This part carries everything in a small caged flying toy. Heights are from the floor it stands on, radii from its middle.

- Four motors, 7 mm across and 16 long, stand upright at radius 32.5 on X and Y. Their lower ends, where the wires leave, are at z = 7. Propellers are pressed on with the motors in place.
- A cell of 27 x 20 x 8 mm lies under a 29.8 mm square board whose top is at z = 18. A cover closes the hub from there.
- Four rubber sleeves, 5 mm thick, hold emitters on the diagonals. Their rear ends are at radius 45, z = 20.6, and they dip 6 degrees outward.
- The upper cage has eight posts at radius 56.3, ending at z = 29.8. Seen from above, those 22.5 degrees anticlockwise of each motor take 1.4 x 4 mm screws from below. The four between them end in pegs 1.4 mm thick and 2.2 long.
- Four more such screws hold the cover from below, at radius 23 on X and Y.
- Each emitter's pair of wires, 2.2 mm thick together, runs out from the board along its diagonal.
- Beside the cell, whose middle is at y = 1, four things reach down to the belly or through it: a switch knob 3.6 mm square, which slides 2 mm along X about (0, -12); an upright USB-C socket of 8.94 x 3.26 mm at (0, 13); an infrared emitter in a 5 mm hood at (9.2, -11.8); and a 4.6 mm receiver at (-9.2, -11.8).

Stay within 130 mm across. It hits walls and falls 1.5 m, and weight counts. We need 200,000 a year.

The frame has to be light and take blows, so it is moulded in PP with a skin of 0.85 mm round the hub. The core forms belly, wire channels and cups from above, and the cavity forms the underside.

Each motor cup has a bore of 6.92 mm at its foot, which grips the 7 mm can. A ledge 1.2 mm wide at z = 7 backs the motor while its propeller is pressed on, and leaves a 4.5 mm hole for the wires. They climb a duct 1.8 mm wide into the arm. The cups run down into four feet, so no separate legs are needed.

Ribs leave the cell a bay of 27.6 x 20.4 mm, and those at its sides carry the board. The emitters' cradles are 4.6 mm wide inside, so the 5 mm sleeves hold by squeeze.

Four curved bows carry the rim, which is 118 mm across and 1.15 mm thick. Eight posts on it meet the cage's.

The model, in CadQuery:

```python
"""Lower frame."""

import math
import cadquery as cq

DRAFT = math.tan(math.radians(1))
HALF_DRAFT = math.tan(math.radians(0.6))  # ribs, bosses and bores
PLAY = 0.2
CAGE_R, RIM_WALL = 59, 1.15
BAND_FOOT = 26.5
RIM_SEAM = 31.6
POST_R, POST_D, POST_FOOT, POST_TOP = 56.3, 4.4, BAND_FOOT, 29.8
SCREWED_POSTS = 22.5
POST_SEAT = 28.7
POST_WELL = 2.9
DECK = 18  # top of the hub and arms, where the hub cover lies
SKIN = 0.85
RINGS = [(32.5, 16.7), (43.5, 16.7), (53, 18.1)]  # radius, underside
RING_W, RING_H = 1.2, 1.3
BOW_R, BOW_BEND, BOW_W, BOW_H = 49, 9, 2.6, 2.2
HUB, HUB_CORNER, BELLY = 32, 9, 6.5
ARM_ROOT, ARM_END, ARM_FOOT = 8.4, 7.2, 13.5
MOTOR_R = 32.5
MOTOR_D = 7
MOTOR_Z = 7
CUP_D, CUP_FOOT, FOOT_D = 9, 5.1, 4.2
CUP_LEDGE = 1.2  # reaches under the motor's end plate, and backs it while the propeller is pressed on
DUCT_W, DUCT_R = 1.8, 27.8  # way for the motor's wires
HUB_SCREW_R = 23
TINY_SCREW_D = 1.4
SLEEVE_D = 5
SLEEVE_L = 10.5
SLEEVE_SQUEEZE = 0.4  # in its cradle
SLEEVE_R, SLEEVE_Z, SLEEVE_DIP = 45, 20.6, 6
CRADLE_END, CRADLE_W, CRADLE_FOOT, CRADLE_WAIST, CRADLE_TOP = 54, 7, 16.2, 18.5, 21.8
LEAD_D, LEAD_ARM_W, LEAD_ARM_H = 2.2, 3, 3.8
EYE_D = 4.6
CELL = (27, 20, 8)
CELL_Y, CELL_PLAY = 1, 0.3
CELL_STOPS, CELL_STOP_TOP, HUB_RIB = (-5.5, 5.5), 12.5, 0.9  # ribs at both ends of the cell
FLIGHT_BOARD_T = 0.8
FLIGHT_BOARD_Z = DECK - FLIGHT_BOARD_T
BOARD_RESTS = [(x, y) for x in (-5.9, 5.9) for y in (-13.9, 13.9)]  # ribs beside the cell, with the cover's pins over them
SWITCH_Y = -12
KNOB = 3.6
SOCKET_Y, SOCKET = 13, (8.94, 3.26, 10.5)  # upright USB Type-C receptacle, its mouth level with the belly
VENT_X, VENT_TOP = (8.8, 11.6), 12.9
HEIGHT_EYE, BELLY_EYE = (9.2, -11.8), (-9.2, -11.8)  # the emitter that looks down, and the receiver for its echo and for shots from below
SWITCH_THROW = 2


def outline(corners, inset=0, z=0):
    """A closed wire through corners (x, y) or (x, y, radius), moved in by inset."""
    points, count = [cq.Vector(c[0], c[1], z) for c in corners], len(corners)
    ways = [(points[(k + 1) % count] - points[k]).normalized() for k in range(count)]
    hand = math.copysign(1, sum(points[k - 1].cross(points[k]).z for k in range(count)))
    stops = []
    for k, corner in enumerate(corners):
        before, after = ways[k - 1], ways[k]
        sine = before.cross(after).z
        point = points[k] + (after - before) * (inset * hand / sine)
        if len(corner) == 2:
            stops.append([point])
            continue
        radius = max(corner[2] - math.copysign(1, sine) * hand * inset, 0.1)
        half = math.acos(before.dot(after)) / 2
        reach, bulge = radius * math.tan(half), radius / math.cos(half) - radius
        stops.append([point - before * reach, point + (after - before).normalized() * bulge, point + after * reach])
    edges = []
    for k, stop in enumerate(stops):
        if len(stop) == 3:
            edges.append(cq.Edge.makeThreePointArc(*stop))
        edges.append(cq.Edge.makeLine(stop[-1], stops[(k + 1) % count][0]))
    return cq.Wire.assembleEdges(edges)


def slab(corners, *levels):
    """A solid through one outline at several levels (z, inset): draft and chamfers."""
    return cq.Workplane(obj=cq.Solid.makeLoft([outline(corners, inset, z) for z, inset in levels], True))


def prism(corners, z0, z1):
    return cq.Workplane("XY").add(outline(corners, 0, z0)).toPending().extrude(z1 - z0)


def drafted(corners, z0, z1, inset=0, draft=DRAFT):
    """The outline stands at z0 and narrows toward z1; a negative draft widens it."""
    return slab(corners, (z0, inset), (z1, inset + abs(z1 - z0) * draft))


def oblong(x0, x1, y0, y1, radius=None):
    return [(x, y, radius) if radius else (x, y) for x, y in ((x0, y0), (x1, y0), (x1, y1), (x0, y1))]


def peg(at, diameter, z0, z1, draft=HALF_DRAFT):
    """A round pin of that diameter at z0, which narrows toward z1; a negative draft widens it."""
    height = abs(z1 - z0)
    cone = cq.Solid.makeCone(
        diameter / 2, diameter / 2 - height * draft, height, cq.Vector(*at, z0), cq.Vector(0, 0, math.copysign(1, z1 - z0))
    )
    return cq.Workplane(obj=cone)


def turned(profile):
    """A profile of (radius, height) about Z."""
    wire = outline(profile).moved(cq.Plane.named("XZ").location)
    return cq.Workplane("XZ").add(wire).toPending().revolve(360, (0, 0, 0), (0, 1, 0))


def around(shape, count=4, start=0):
    return cq.Workplane("XY").newObject(
        [shape.rotate((0, 0, 0), (0, 0, 1), start + 360 * k / count).val() for k in range(count)]
    )


def hub_outline():
    return oblong(-HUB / 2, HUB / 2, -HUB / 2, HUB / 2, HUB_CORNER)


def arm_outline():
    return [(10, -ARM_ROOT / 2), (MOTOR_R - 1, -ARM_END / 2), (MOTOR_R - 1, ARM_END / 2), (10, ARM_ROOT / 2)]


def bow_line():
    """The upper edge of the bows that carry the rim: (radius, height)."""
    return [(MOTOR_R, DECK), (BOW_R + BOW_BEND - 1.1, DECK, BOW_BEND - 0.3), (CAGE_R - RIM_WALL, BAND_FOOT)]


def sleeve_place():
    """The rear end of a rim sleeve, with z along the beam."""
    return cq.Location((SLEEVE_R, 0, SLEEVE_Z), (0, 90 + SLEEVE_DIP, 0))


def cradle_seat():
    half = (SLEEVE_D - SLEEVE_SQUEEZE) / 2
    seat = prism(
        [(-6, -half - 0.15), (-0.8, -half), (half, -half, half - 0.01), (half, half, half - 0.01), (-0.8, half), (-6, half + 0.15)],
        -1.5,
        SLEEVE_L - 0.8,
    )
    return cq.Workplane(obj=seat.val().moved(sleeve_place()))


def cell_ribs():
    """Ribs that place the cell; those at its sides carry the board."""
    end, side, half = CELL[0] / 2 + CELL_PLAY, CELL[1] / 2 + PLAY, HUB_RIB / 2
    stops = [
        (oblong(*sorted((way * end, way * HUB / 2)), CELL_Y + y - half, CELL_Y + y + half), CELL_STOP_TOP)
        for way in (-1, 1)
        for y in CELL_STOPS
    ]
    rests = [
        (oblong(x - half, x + half, *sorted((CELL_Y + math.copysign(side, y), math.copysign(HUB / 2, y)))), FLIGHT_BOARD_Z)
        for x, y in BOARD_RESTS
    ]
    return cq.Workplane("XY").newObject(
        [drafted(corners, top, BELLY, 0, -HALF_DRAFT).val() for corners, top in stops + rests]
    )


def frame_room():
    """Belly, wire channels and motor cups, open to the top."""
    floor, bore = BELLY + SKIN, MOTOR_D / 2 - 0.04
    arm = drafted(arm_outline(), DECK, ARM_FOOT + SKIN, SKIN).cut(peg((MOTOR_R, 0), CUP_D, DECK, ARM_FOOT))
    cup = turned([
        (0, DECK), (bore + 0.3, DECK), (bore + 0.2, DECK - 0.5), (bore + 0.04, MOTOR_Z + 2.6), (bore, MOTOR_Z + 2), (bore, MOTOR_Z),
        (bore - CUP_LEDGE, MOTOR_Z), (bore - CUP_LEDGE - 0.15, CUP_FOOT + SKIN), (FOOT_D / 2 - SKIN, CUP_FOOT + SKIN),
        (FOOT_D / 2 - SKIN - 0.25, SKIN), (0, SKIN),
    ])
    duct = drafted(oblong(DUCT_R, MOTOR_R - 1.5, -DUCT_W / 2, DUCT_W / 2), DECK, CUP_FOOT + SKIN, 0, HALF_DRAFT)
    return (
        drafted(hub_outline(), DECK, floor, SKIN)
        .edges("<Z")
        .fillet(0.8)
        .cut(cell_ribs())
        .union(around(arm))
        .union(around(cup.translate((MOTOR_R, 0, 0))))
        .union(around(duct))
    )


def belly_vent():
    return drafted(oblong(*VENT_X, -HUB, HEIGHT_EYE[1]), BELLY - 1, VENT_TOP, 0, 3 * DRAFT)


# Belly, arms, cups and feet
pod = turned([(0, DECK), (CUP_D / 2, DECK), (CUP_D / 2 - 0.15, CUP_FOOT, 0.9), (FOOT_D / 2, CUP_FOOT, 0.4), (FOOT_D / 2 - 0.25, 0, 0.6), (0, 0)])
duct = drafted(oblong(DUCT_R, MOTOR_R - 2, -DUCT_W / 2, DUCT_W / 2), DECK, CUP_FOOT + 0.05, -SKIN, HALF_DRAFT)
part = (
    drafted(hub_outline(), DECK, BELLY)
    .edges("<Z")
    .fillet(0.8 + SKIN)
    .union(around(drafted(arm_outline(), DECK, ARM_FOOT)))
    .union(around(pod.translate((MOTOR_R, 0, 0))))
    .union(around(duct))
)

# Rim, bows, rings and posts
rim = turned([(CAGE_R - RIM_WALL, BAND_FOOT), (CAGE_R, BAND_FOOT), (CAGE_R - 0.08, RIM_SEAM), (CAGE_R - RIM_WALL + 0.08, RIM_SEAM)])
bow = turned([*bow_line(), (CAGE_R, BAND_FOOT), (CAGE_R - 0.9, DECK - BOW_H, BOW_BEND + 2), (MOTOR_R, DECK - BOW_H)])
bow = bow.intersect(drafted(oblong(MOTOR_R + 2, CAGE_R + 2, -BOW_W / 2, BOW_W / 2), BAND_FOOT + 1, ARM_FOOT))
part = part.union(rim).union(around(bow))
for r, z in RINGS:
    part = part.union(turned(oblong(r - RING_W / 2, r + RING_W / 2, z, z + RING_H)))
bore, well = (TINY_SCREW_D + PLAY) / 2, POST_WELL / 2
socket = turned([
    (0, POST_TOP), (bore + 0.2, POST_TOP), (bore, POST_TOP - 0.3), (bore, POST_SEAT),
    (well - 0.04, POST_SEAT), (well, POST_FOOT), (0, POST_FOOT),
])
part = (
    part.union(around(peg((POST_R, 0), POST_D, POST_FOOT, POST_TOP, DRAFT), 8, SCREWED_POSTS))
    .cut(around(socket.translate((POST_R, 0, 0)), 8, SCREWED_POSTS))
)

# Lead arms, hollow underneath, with their clips, and the emitters' cradles
lead_arm = drafted(oblong(HUB / 2, SLEEVE_R + 1, -LEAD_ARM_W / 2, LEAD_ARM_W / 2), DECK, DECK - LEAD_ARM_H)
hollow = drafted(oblong(HUB / 2 + 4, SLEEVE_R - 1.5, -0.6, 0.6), DECK - LEAD_ARM_H, DECK - 1.1, 0, 2 * DRAFT)
clip = prism(oblong(RINGS[0][0] - 1.8, RINGS[0][0] + 1.8, -2, 2), DECK - RING_H, DECK + 2.6).cut(
    prism(oblong(0, CAGE_R, -LEAD_D / 2, LEAD_D / 2), DECK, DECK + 3)
)
cradle = slab(
    oblong(SLEEVE_R - 1.1, CRADLE_END, -CRADLE_W / 2, CRADLE_W / 2), (CRADLE_FOOT, 0.1), (CRADLE_WAIST, 0), (CRADLE_TOP, 0.1)
)
part = (
    part.union(around(lead_arm, 4, 45))
    .cut(around(hollow, 4, 45))
    .union(around(clip, 4, 45))
    .union(around(cradle, 4, 45))
    .cut(around(cradle_seat(), 4, 45))
    .cut(frame_room())
)

# Screw holes, and openings for the switch's knob, the socket, the height emitter and the lower receiver
screw_holes = (
    cq.Workplane("XY", origin=(0, 0, ARM_FOOT - 1))
    .polarArray(HUB_SCREW_R, 0, 360, 4)
    .circle((TINY_SCREW_D + PLAY) / 2)
    .extrude(SKIN + 1)
)
openings = (
    cq.Workplane("XY", origin=(0, 0, BELLY))
    .pushPoints([(0, SWITCH_Y)])
    .rect(KNOB + SWITCH_THROW + 2 * PLAY, KNOB + 2 * PLAY)
    .pushPoints([(0, SOCKET_Y)])
    .slot2D(SOCKET[0] + 1.5 * PLAY, SOCKET[1] + 1.5 * PLAY)
    .pushPoints([HEIGHT_EYE])
    .circle((SLEEVE_D + PLAY) / 2)
    .pushPoints([BELLY_EYE])
    .circle(EYE_D / 2 + PLAY)
    .extrude(SKIN + 1)
)
result = part.cut(screw_holes).cut(openings).cut(belly_vent())
```
